Top deck of a hexacopter's centre frame. Arms lie at 0, 60, 120 degrees and so on; positions are from the centre.

- Six arm blocks, each with four M4 threads at radii 171 and 219, 19 mm to each side of the arm's line. At full lift each pushes this deck inwards with about 1,600 N.
- Between the arms: M3 standoffs at radius 125; 1.5 mm shear walls at 193 with 24 mm tabs, 50 mm to each side; shell brackets with two M3 at 202, 10 mm to each side.
- Four rubber dampers with 7 mm necks at x 48, y 30 and mirrored.
- An M3-sized hole at (-75, -120) for the lid's cord.
- On top, held by foam tape: a radio of 72 x 52 mm at (0, 166), a satellite receiver of 62 x 44 mm at (0, -164), a power module of 40 x 60 mm at (-118, 0) and a bus hub of 44 x 62 mm at (118, 0).
- Six power plugs below, on the arms' lines at radius 62 to 86, are reached from above.
- The shell's inner flats stand 211 from the centre.

Quantity: 200 a year.

Everything here lies in one plane, so this is a laser-cut sheet of 1.5 mm 6061, anodised. The outline is a hexagon 207 mm from centre to flat, 4 mm inside the shell, with its corners clipped at 229 mm.

The six blocks push towards the centre, and thin sheet in compression buckles before it yields. I therefore keep a field of about 128 x 116 mm in the middle free of large openings, with only the four damper holes in it. The plug openings lie round that field: two of 124 x 52 mm, fore and aft, each serving two arms, and two of 34 x 50 mm at the sides. All have round corners.

Four more windows of 44 x 100 mm lie between the arms and save about 70 g; the two gaps under the radio and the satellite receiver stay closed. The shear walls' slots are 1.7 x 24.3 mm, so the tabs drop in without filing.

CAD program (CadQuery, mm):

```python
"""Upper plate. Lift puts it in compression, so its middle stays whole."""

import math
import cadquery as cq


def sin(angle):
    return math.sin(math.radians(angle))


def cos(angle):
    return math.cos(math.radians(angle))


def polar(radius, angle):
    return radius * cos(angle), radius * sin(angle)


def corners(x, y):
    return [(x, y), (-x, y), (-x, -y), (x, -y)]


BOTH = (1, -1)
CLEAR = {3: 3.4, 4: 4.5}  # clearance holes
ARMS = range(6)
ROOT_R = 166  # inner end of root tubes and blocks
BLOCK_SCREWS = [(x, side * 19) for x in (5, 53) for side in BOTH]
PLATE_T = 1.5
UPPER_A = 207
UPPER_CORNER = 229
WALL_A = 193
TAB_W = 24
TAB_X = 50
STANDOFFS = [polar(125, 30 + 60 * k) for k in ARMS]
ACCESS, ACCESS_Y, SIDE_ACCESS, SIDE_ACCESS_X = (124, 52), 84, (34, 50), 81  # openings in the upper plate
BRACKET_SCREW_A = 202
BRACKET_SCREW_Y = 10
TETHER_FOOT = (-75, -120)
DAMPERS = corners(48, 30)
DAMPER_NECK = 7


def turn(body, angle):
    return body.rotate((0, 0, 0), (0, 0, 1), angle)


def hexagon(apothem):
    return cq.Workplane("XY").polygon(6, 2 * apothem / cos(30)).extrude(PLATE_T)


def holes(points, diameter):
    return cq.Workplane("XY").pushPoints(points).circle(diameter / 2).extrude(PLATE_T)


def opening(width, height, radius):
    return (
        cq.Workplane("XY")
        .box(width, height, PLATE_T, centered=(True, True, False))
        .edges("|Z")
        .fillet(radius)
    )


def plate_outline(apothem, corner):
    """A hexagon with clipped corners, the holes of blocks and standoffs, and the side walls' slots."""
    flat = hexagon(apothem).intersect(turn(hexagon(corner), 30)).edges("|Z").fillet(8)
    block_holes = holes([(ROOT_R + x, y) for x, y in BLOCK_SCREWS], CLEAR[4])
    wall_slots = (
        cq.Workplane("XY")
        .pushPoints([(WALL_A, TAB_X), (WALL_A, -TAB_X)])
        .rect(PLATE_T + 0.2, TAB_W + 0.3)
        .extrude(PLATE_T)
    )
    for k in ARMS:
        flat = flat.cut(turn(block_holes, 60 * k)).cut(turn(wall_slots, 30 + 60 * k))
    return flat.cut(holes(STANDOFFS, CLEAR[3]))


plate = plate_outline(UPPER_A, UPPER_CORNER)
for side in BOTH:
    plate = plate.cut(opening(*ACCESS, 16).translate((0, side * ACCESS_Y, 0)))
    plate = plate.cut(opening(*SIDE_ACCESS, 10).translate((side * SIDE_ACCESS_X, 0, 0)))
plate = plate.cut(holes([TETHER_FOOT], CLEAR[3]))
for angle in (30, 150, 210, 330):
    plate = plate.cut(turn(opening(44, 100, 16).translate((160, 0, 0)), angle))
plate = plate.cut(holes(DAMPERS, DAMPER_NECK))
bracket_holes = holes([(BRACKET_SCREW_A, side * BRACKET_SCREW_Y) for side in BOTH], CLEAR[3])
for k in ARMS:
    plate = plate.cut(turn(bracket_holes, 30 + 60 * k))

result = plate
```
